- Guides water through a pump impeller and up to an outlet grille; 60,000 a year, two in each pool robot.
- Datum: pump axis, and the top face of the body panel that it passes through (z 0).
- The hole in that panel is 63 mm.
- Impeller: 55 mm across, with blades from z −33 to −23. The gap at the tips should be near 1 mm.
- Four fixed vanes surround the foot at radius 30.7, up to z −31. They also lie under it at z −37.5.
- The grille above has a round socket, 61.6 mm at its ceiling, which lies at z 16.5.
- The grille is fitted over the duct from above and screwed to the panel from below. Panel, duct and grille are then lowered together over the impeller and the vanes.
- Pressure difference 0.02 bar; chlorinated water.

The pressure is slight, so the tube needs shape more than strength. ABS moulds it accurately with a wall of about 2 mm at the throat.

The throat is 57 mm, which leaves 1 mm round the 55 mm impeller. Below it the bore opens into a small bell mouth at z −37; above it widens by its draft. Two mould cores therefore meet in the throat and draw out both ways.

A flange 68.5 mm across lies on the panel and cannot pass its 63 mm hole. The top ends at z 16.5, against the socket's ceiling, so the grille holds the duct down without screws. The foot is 60.7 mm across and fits between the vanes with about 0.3 mm to spare, which keeps the throat centred on the impeller.

CAD program (build123d, mm):

```python
"""Duct. z = 0 is its bell mouth, 37 below the top face of the body panel. Its flange lies on that panel, and the grille holds it down."""

import math
from build123d import *

DRAFT = 0.6
DECK_FLOOR = 205
SLAT_FOOT = 221.5
OUTLET_D = 57
DUCT_FOOT, DUCT_THROAT, DUCT_WALL = 168, 178, 2


def slope(degrees):
    return math.tan(math.radians(degrees))


r, flange, top = OUTLET_D / 2, DECK_FLOOR - DUCT_FOOT, SLAT_FOOT - DUCT_FOOT
outer, throat = r + DUCT_WALL + 0.25, DUCT_THROAT - DUCT_FOOT
with BuildPart() as duct:
    with BuildSketch(Plane.XZ):
        Polygon((r + 0.9, 0), (outer - flange * slope(DRAFT), 0), (outer, flange), (outer + 3.5, flange), (outer + 3.47, flange + 2), (outer, flange + 2), (outer - 0.2, top - 0.6), (outer - 0.6, top),
                (r + (top - throat) * slope(DRAFT), top), (r, throat), (r + 0.1, 2.5), align=None)
    revolve(axis=Axis.Z)

result = duct.part
```
